- Upper half of a toy robot's foot. It closes on a sole and holds the gear case down. One design fits both feet.
- Datum: ankle axis; x sideways, y back, z up.
- Sole: seam at z = 0, smooth outline 35.4 mm wide, from y = -38.1 to 35.1. Four 2.3 mm screws come from below at x/y ±14/-16.4 and ±14/5, with their joint faces at z = -7.5.
- Gear case: roof at z = 7.4 at its front end (y = -16) and 6.4 over the axle (y = 19.4). Between y = -1.2 and 17.7 it rises to z = 18, and is 16.6 mm wide. A screw ear in front reaches y = -6.7 at z = 8 to 13.
- Wheels: 22 mm, on the gear case's axle at z = -3, from x = 8.5 to 12.6 on both sides. They turn inside the shoe and reach z = 8.
- A link rises at y = -8.5, out to x = 14.8 at its foot, on one side or the other, and leans ±10 degrees. Motor leads leave here too.
- Leg pegs: 4.4 mm, on the ankle axis, both sides.
- Load: the foot is pulled down off the pegs with 67 N.
- 200,000 a year.

The gear case is taller than a foot should look, so I let it rise through the shoe and keep the rest low, 15 mm at most. The leg hides most of what stands out.

The opening is 17.6 mm wide round the case, 0.5 mm clear a side. In front it widens to 29.6 mm, which just passes the link on either side. That symmetry is what lets one shoe fit both feet. A raised instep frames the front of the opening.

Three ribs press on the case, one at the motor's end and two over the axle. They are set a few hundredths of a millimetre low, so that the screws nip it.

The upper half of each ankle hole is in the shoe, so the shoe takes the pull: 34 N on 4.4 x 1.5 mm is about 5 MPa. Four long bosses carry it on to the sole's screws.

It is moulded in ABS with a 1.5 mm wall, and the ankle holes are open at the seam, so no slide is needed. The instep is hollowed from below to 1.5 mm too, with the front rib and the bosses left standing. Solid, it would be up to 3.5 mm thick at the opening's front edge, where it would sink and take about five times as long to cool.

The model, in FreeCAD:

```python
"""Shoe."""

import math

import FreeCAD as App
import Part
from FreeCAD import Vector

DRAFT = 0.7  # degrees on ribs, bosses and pockets
THIN = 1.4
RIB = 1.3
PLAY = 0.1
FAR = 50  # clear of every piece
PILOT = 1.9
BOSS = 4.6
ANKLE_Z = 14
ANKLE_PIN = 4.4
FOOT = [(0, -40), (7, -39.4), (13, -36.5), (17.1, -30.5), (19.1, -21), (19.6, -8), (19.6, 8), (19.5, 20), (18.2, 28.5), (14.5, 34), (8, 36.6), (0, 37)]
SOLE_SIDE = [(-12.5, 2.2), (-11.2, 0.9), (-9.3, 0.25), (-3.2, 0), (-1.6, 0.35), (-0.5, 1.1), (0, 1.9)]  # height, inset
SHOE_HIGH = 14
SHOE_CENTRE = (0, 6)
INSTEP, INSTEP_HIGH = [(0, -19.5), (8, -19.2), (13.6, -17), (16.4, -12), (13.6, -7), (8, -4.8), (0, -4.5)], 15
SHOE_OPENING = [(8.8, 18.8), (8.8, -3.2), (14.8, -3.2), (14.8, -13.5)]
FOOT_SCREWS, FOOT_JOINT = [(x, y) for x in (-14, 14) for y in (-16.4, 5)], -7.5
MODULE = 0.5
LAST_TEETH = 9
GEAR_TEETH = 30
LAST_SHIFT = 0.45
AXLE_SHIFT = -0.2
MOTOR_FLATS = 15.1
MOTOR_AT = (-2, -1.5)
TYRE_D = 22
CROWN_AT = (9.7, MOTOR_AT[1])
AXLE_SPAN = MODULE * ((LAST_TEETH + GEAR_TEETH) / 2 + LAST_SHIFT + AXLE_SHIFT) - 0.02
AXLE_LEAN = math.degrees(math.asin((TYRE_D / 2 - ANKLE_Z - CROWN_AT[1]) / AXLE_SPAN))
AXLE_AT = (CROWN_AT[0] + AXLE_SPAN * math.cos(math.radians(AXLE_LEAN)), TYRE_D / 2 - ANKLE_Z)
CASE_WALL = 1.15
GEAR_ROOM = 8.2
SLEEVE_END = -16


def both(points):
    """An outline that is symmetric about Y, from its right half."""
    return [*points, *((-p[0], p[1]) for p in reversed(points) if p[0])]


def smooth(points):
    """A closed cubic spline through points (x, y), with unit speed where it starts and ends."""
    spots = [Vector(x, y, 0) for x, y in points]
    way = (spots[1] - spots[-1]).normalize()
    spots.append(spots[0])
    last = len(spots) - 1
    steps = [(b - a).Length for a, b in zip(spots, spots[1:])]
    chords = [(b - a) * (1 / step) for a, b, step in zip(spots, spots[1:], steps)]
    slopes = [way] * (last + 1)
    for sweep in range(80):  # settles on continuous curvature
        for i in range(1, last):
            h0, h1 = steps[i - 1], steps[i]
            pull = (chords[i - 1] * h1 + chords[i] * h0) * 3
            slopes[i] = (pull - slopes[i - 1] * h1 - slopes[i + 1] * h0) * (1 / (2 * (h0 + h1)))
    poles, knots = [spots[0]], [0.0]
    for i, step in enumerate(steps):
        poles += [spots[i] + slopes[i] * (step / 3), spots[i + 1] - slopes[i + 1] * (step / 3)]
        knots.append(knots[-1] + step)
    poles.append(spots[-1])
    curve = Part.BSplineCurve()
    curve.buildFromPolesMultsKnots(poles, [4] + [2] * (last - 1) + [4], knots, False, 3)
    return curve.toShape()


def loop(spots):
    """A periodic spline through evenly numbered points."""
    curve = Part.BSplineCurve()
    curve.interpolate(Points=spots, PeriodicFlag=True, Parameters=[float(k) for k in range(len(spots) + 1)])
    return curve.toShape()


def contour(points, inset=0):
    """A smooth closed outline through counterclockwise points (x, y), moved inward by inset."""
    curve = smooth(points)
    spots = []
    for k in range(40):
        u = curve.getParameterByLength(curve.Length * k / 40)
        way = curve.tangentAt(u)
        spots.append(curve.valueAt(u) + Vector(-way.y, way.x, 0) * inset)
    return loop(spots)


def pad(points, z0, z1, corner):
    """A polygon extruded from z0 to z1, with its upright edges rounded."""
    spots = [Vector(x, y, z0) for x, y in points]
    solid = Part.Face(Part.makePolygon([*spots, spots[0]])).extrude(Vector(0, 0, z1 - z0))
    return solid.makeFillet(corner, [e for e in solid.Edges if e.BoundBox.ZLength > (z1 - z0) / 2])


def rib(x0, x1, y0, y1, z0, z1, draft=DRAFT):
    """A bar that has its size at z0 and grows toward z1."""
    ends = []
    for z in (z0, z1):
        grow = (z - z0) * math.tan(math.radians(draft))
        a, b, c, d = x0 - grow, x1 + grow, y0 - grow, y1 + grow
        ends.append(Part.makePolygon([Vector(a, c, z), Vector(b, c, z), Vector(b, d, z), Vector(a, d, z), Vector(a, c, z)]))
    return Part.makeLoft(ends, True, True)


def post(x, y, d, z0, z1, draft=DRAFT):
    """A round post that has its diameter at z0 and grows toward z1."""
    long = z1 - z0
    cone = Part.makeCone(d / 2, d / 2 + long * math.tan(math.radians(draft)), long, Vector(x, y, z0))
    cone.rotate(Vector(x, y, z0), Vector(0, 0, 1), math.degrees(math.atan2(0.8, 0.6)))
    return cone


def dome(points, high, power, centre, inset=0, past=0):
    """A pillow over a smooth outline, lofted through copies that shrink toward the centre; power 2 is elliptic, 4 nearly flat. It starts past the parting."""
    base, high = contour(points, inset), high - inset
    middle = Vector(centre[0], centre[1], 0)
    rim = [base.valueAt(base.getParameterByLength(base.Length * (k + 0.5) / 40)) - middle for k in range(40)]
    reach = sum(p.Length for p in rim) / len(rim)
    turns = [math.acos(0.08 ** (power / 2)) * (k / 400) ** 2 for k in range(401)]
    rise = [math.sin(t) ** (2 / power) * (high + past) - past for t in turns]
    fine = [(math.cos(t) ** (2 / power) * (1 - 0.035 * z / reach), z) for t, z in zip(turns, rise)]  # leans in 2 degrees at the parting
    run = [0]
    for a, b in zip(fine, fine[1:]):
        run.append(run[-1] + math.hypot((b[0] - a[0]) * reach, b[1] - a[1]))
    rows = [fine[min(range(401), key=lambda i: abs(run[i] - run[-1] * k / 11))] for k in range(12)]
    wires = [Part.Wire([loop([p * size + middle + Vector(0, 0, z) for p in rim])]) for size, z in rows]
    return Part.makeLoft(wires, True, False, False, 8)


def pilot(x, y, mouth, end):
    """A screw's pilot hole, which narrows from its mouth."""
    return post(x, y, PILOT, mouth - 0.5, end, -0.6)


def boss(x, y, joint, root):
    """A screw boss with its pilot hole, from the joint face to its root in the wall."""
    return post(x, y, BOSS, joint, root).cut(pilot(x, y, joint, root + 1))


def ankle_bore():
    """The ankle pin's bore along X, with its seam on the underside."""
    return Part.makeCylinder(ANKLE_PIN / 2 + PLAY, 2 * FAR, Vector(FAR, 0, 0), Vector(-1, 0, 0))


SLEEVE_HIGH = MOTOR_FLATS / 2 + CASE_WALL + 2 * PLAY - 0.03  # half the height over the flats of the gear case's sleeve, as sole and shoe nip it


def shoe(inset=0, past=0):
    rim = SOLE_SIDE[-1][1]
    return dome(both(FOOT), SHOE_HIGH + rim, 2.3, SHOE_CENTRE, rim + inset, past)


def instep(inset=0, past=0):
    return dome(both(INSTEP), INSTEP_HIGH, 2.8, (0, INSTEP[3][1]), inset, past)


bosses = [boss(x, y, FOOT_JOINT, 20) for x, y in FOOT_SCREWS if x > 0]
bosses += [one.mirror(Vector(0, 0, 0), Vector(1, 0, 0)) for one in bosses]
ribs = [rib(-RIB / 2, RIB / 2, SLEEVE_END - 2, SLEEVE_END + 2.6, MOTOR_AT[1] + SLEEVE_HIGH, 20),  # they clamp the gear case
        *(rib(x0, x1, AXLE_AT[0] - 1, AXLE_AT[0] + 2.5, AXLE_AT[1] + GEAR_ROOM + CASE_WALL, 20) for x0, x1 in ((-7.5, -6.2), (6.2, 7.5)))]

upper = shoe().fuse(instep()).removeSplitter()
room = shoe(THIN + PLAY, 1).fuse(instep(THIN + PLAY)).removeSplitter()
for feature in bosses + ribs:
    room = room.cut(feature)
upper = upper.cut(room)  # one wall under dome and instep

below = Part.makeBox(8 * FAR, 8 * FAR, 2 * FAR, Vector(-4 * FAR, -4 * FAR, -2 * FAR))
upper = upper.fuse([b.common(below) for b in bosses])
upper = upper.cut(pad(both(SHOE_OPENING), 3, 20, 1)).cut(ankle_bore())

result = upper
Part.show(result)
```
